A pool robot's motor box needs a watertight cover that also holds the pump motor. z runs up from the sealing face; the pump's axis is x 0, y 0.
- Box rim: x -114 to 130, y ±52. Opening: x -99.3 to 115.3, y ±37.3. A 3 mm O-ring lies between, in the rim.
- Rim bosses, 3.5 mm screws: y ±47.5, x -81 to 99 every 36 mm; y ±23, x -109.5 and 125.5.
- Pump motor, 1.65 kg, hangs below: face z -12, 3.5 mm screws at x, y ±27.5.
- Seal housing, 34 mm, passes upward. Its 40 mm flange ends at z -7, and its O-ring lies at z -3 to -0.3.
- Pump shroud stands above: feet z 13, 3.5 mm screws at x, y ±31.
- 0.5 bar from outside, chlorinated water. 30,000 a year.

Polypropylene shrugs off chlorine and costs little, but it is soft, so the shape has to supply the stiffness.

The plate is 4 mm thick. Taken as a strip across the 82 mm between the O-ring's long sides, 0.5 bar gives 0.75 x 0.05 x 82² / 4² = 16 MPa. PP bears that for a cycle, though its creep needs testing. Outside pressure pushes the cover onto its seal. What could leak is a rim that bows between screws, so a 6.5 mm high wall runs round the top directly over the O-ring. A lower lip drops into the box's opening and centres the cover.

In the middle, a boss reaches down to z -7 and makes an 11 mm deep bore for the seal housing. Its mouth is tapered so that the housing's O-ring isn't cut. Four bosses below hold the motor and four above the shroud, all with blind holes, so that no screw opens a path through the plate.

The model, in build123d:

```python
"""Box cover. Here the sealing face lies at z 150, not at z 0."""

import math
from functools import cache
from build123d import *

DRAFT, SLIM = 1, 0.6  # degrees; SLIM is the lean of the box's walls
SIDES = (-1, 1)
CUT = Mode.SUBTRACT
SCREW = {2.9: (2.3, 3.3, 6.4), 3.5: (2.8, 3.9, 8), 4.2: (3.4, 4.6, 9.5), 4.8: (3.8, 5.2, 11)}
BOX_X, BOX_Y, BOX_Z, BOX_WALL, BOX_R = (-102, 118), 40, (25, 150), 4, 14
BOX_FLANGE = 12
COVER_Z = BOX_Z[1] + BOX_WALL
RIM_SCREWS = [(x, s * 47.5) for s in SIDES for x in range(-81, 100, 36)] + [(x, s * 23) for s in SIDES for x in (BOX_X[0] - 7.5, BOX_X[1] + 7.5)]
PUMP_SEAL_Z = 143
PUMP_Z = (38, 138)
HOUSING_D = 34
PUMP_SCREWS = [(a * 27.5, b * 27.5) for a in SIDES for b in SIDES]
SHROUD_Z = (163, 197)
SHROUD_SCREWS = [(a * 31, b * 31) for a in SIDES for b in SIDES]


def lean(height, draft=SLIM):
    return height * math.tan(math.radians(draft))


def figure(points, radius=0):
    """A flat face through the points; a pair of points in a list is an arc through the first to the second."""
    at, edges = points[0], []
    for step in [*points[1:], points[0]]:
        to = step[1] if isinstance(step, list) else step
        if to != at:
            edges.append(Edge.make_three_point_arc(at, step[0], to) if isinstance(step, list) else Edge.make_line(at, to))
        at = to
    face = Face(Wire(edges))
    face = face if face.normal_at().Z > 0 else Face(Wire([e.reversed() for e in edges[::-1]]))
    return face.fillet_2d(radius, face.vertices()) if radius else face


def oblong(us, vs, radius=0):
    return figure([(us[0], vs[0]), (us[1], vs[0]), (us[1], vs[1]), (us[0], vs[1])], radius)


def grown(face, by):
    """An outline of lines and arcs moved outward, edge for edge."""
    corners = face.outer_wire().order_edges()
    ends = [(e.position_at(0), e.position_at(0.5), e.position_at(1), e) for e in corners]
    turn = math.copysign(1, sum(a.cross(m).Z + m.cross(b).Z for a, m, b, _ in ends))
    out = lambda edge, t: edge.tangent_at(t).cross(Vector(0, 0, turn))
    mitre = lambda m, n: (m + n) * (by / (1 + m.dot(n)))
    moved = [tuple(a + mitre(out(corners[k - 1], 1), out(e, 0)))[:2] for k, (a, _, _, e) in enumerate(ends)]
    steps = [to if e.geom_type == GeomType.LINE else [tuple(m + out(e, 0.5) * by)[:2], to] for (_, m, _, e), to in zip(ends, moved[1:] + moved[:1])]
    return figure([moved[0], *steps])


def prism(face, axis, start, end, draft=0, to=None):
    """The face drawn out along an axis, narrowing by the draft or blending into a second face. Across X the face is (y, z), across Y (x, z)."""
    place = {"X": lambda v: Plane.YZ.offset(v), "Y": lambda v: Plane.XZ.offset(-v), "Z": lambda v: Plane.XY.offset(v)}[axis]
    if not draft and to is None:
        return Solid.extrude(place(start).location * face, place(end).origin - place(start).origin)
    to = to or grown(face, -lean(abs(end - start), draft))
    return Solid.make_loft([(place(v).location * f).outer_wire() for v, f in ((start, face), (end, to))], ruled=True)


def block(us, vs, axis, start, end, draft=0, radius=0):
    """A drafted pad, rib or pocket with a rectangular root."""
    (u0, u1), (v0, v1), k = sorted(us), sorted(vs), lean(abs(end - start), draft)
    tip = oblong((u0 + k, u1 - k), (v0 + k, v1 - k), radius and radius - k) if draft else None
    return prism(oblong((u0, u1), (v0, v1), radius), axis, start, end, to=tip)


def peg(d, at, axis, start, end, draft=0):
    """A boss, pin or hole, d across at its start."""
    point = lambda v: Vector({"X": (v, *at), "Y": (at[0], v, at[1]), "Z": (*at, v)}[axis])
    plane, long = Plane(point(start), z_dir=point(end) - point(start)), abs(end - start)
    return Solid.make_cone(d / 2, d / 2 - lean(long, draft), long, plane) if draft else Solid.make_cylinder(d / 2, long, plane)


def turned(profile):
    """The (radius, z) outline revolved about z."""
    return Solid.revolve(Plane.XZ.location * figure(profile), 360, Axis.Z)


def box_plan(by):
    """The outline of the box's outer wall at its top, moved outward by so much."""
    by += lean(BOX_Z[1] - BOX_Z[0])
    return oblong((BOX_X[0] - by, BOX_X[1] + by), (-BOX_Y - by, BOX_Y + by), BOX_R + by)


def box_flange(by=0):
    return oblong((BOX_X[0] - BOX_FLANGE - by, BOX_X[1] + BOX_FLANGE + by), (-BOX_Y - BOX_FLANGE - by, BOX_Y + BOX_FLANGE + by), BOX_R + 6 + by)


@cache
def make_box_cover():
    low, r = BOX_Z[1], HOUSING_D / 2
    pilot, clear, boss = SCREW[3.5]
    with BuildPart() as cover:
        add(prism(box_flange(), "Z", low, COVER_Z, to=box_flange(-0.1)))
        add(prism(box_plan(-BOX_WALL - 0.3), "Z", low, low - 2.5) - prism(box_plan(-BOX_WALL - 2.8), "Z", low + 1, low - 4))  # pilot
        add(peg(HOUSING_D + 7.5, (0, 0), "Z", low, PUMP_SEAL_Z, DRAFT))
        add([*(peg(boss, at, "Z", low, PUMP_Z[1], DRAFT) for at in PUMP_SCREWS), *(peg(boss, at, "Z", COVER_Z, SHROUD_Z[0], DRAFT) for at in SHROUD_SCREWS)])
        add([block(xs, (y - 1.3, y + 1.3), "Z", COVER_Z, COVER_Z + 5, DRAFT) for xs in ((BOX_X[0] - 0.5, -42), (42, BOX_X[1] + 0.5)) for y in (-30, -10, 10, 30)])
        add(prism(box_plan(0.9), "Z", COVER_Z, COVER_Z + 6.5, to=box_plan(0.75)) - prism(box_plan(-1.9), "Z", COVER_Z - 1, COVER_Z + 7.5, to=box_plan(-1.7)))  # stiffens the rim over the O-ring
        add([*(peg(pilot + 0.05, at, "Z", PUMP_Z[1] - 1, low + 0.5, 0.7) for at in PUMP_SCREWS), *(peg(pilot + 0.05, at, "Z", SHROUD_Z[0] + 1, COVER_Z - 1.5, 0.7) for at in SHROUD_SCREWS),
             *(peg(clear, at, "Z", low - 1, COVER_Z + 1) for at in RIM_SCREWS)], mode=CUT)
        # bore for the seal housing, with a lead-in for its O-ring
        add(turned([(0, PUMP_SEAL_Z - 1), (r + 1.2, PUMP_SEAL_Z - 1), (r + 0.14, PUMP_SEAL_Z + 2), (r + 0.04, COVER_Z + 1), (0, COVER_Z + 1)]), mode=CUT)
    return cover.part


result = make_box_cover()
```
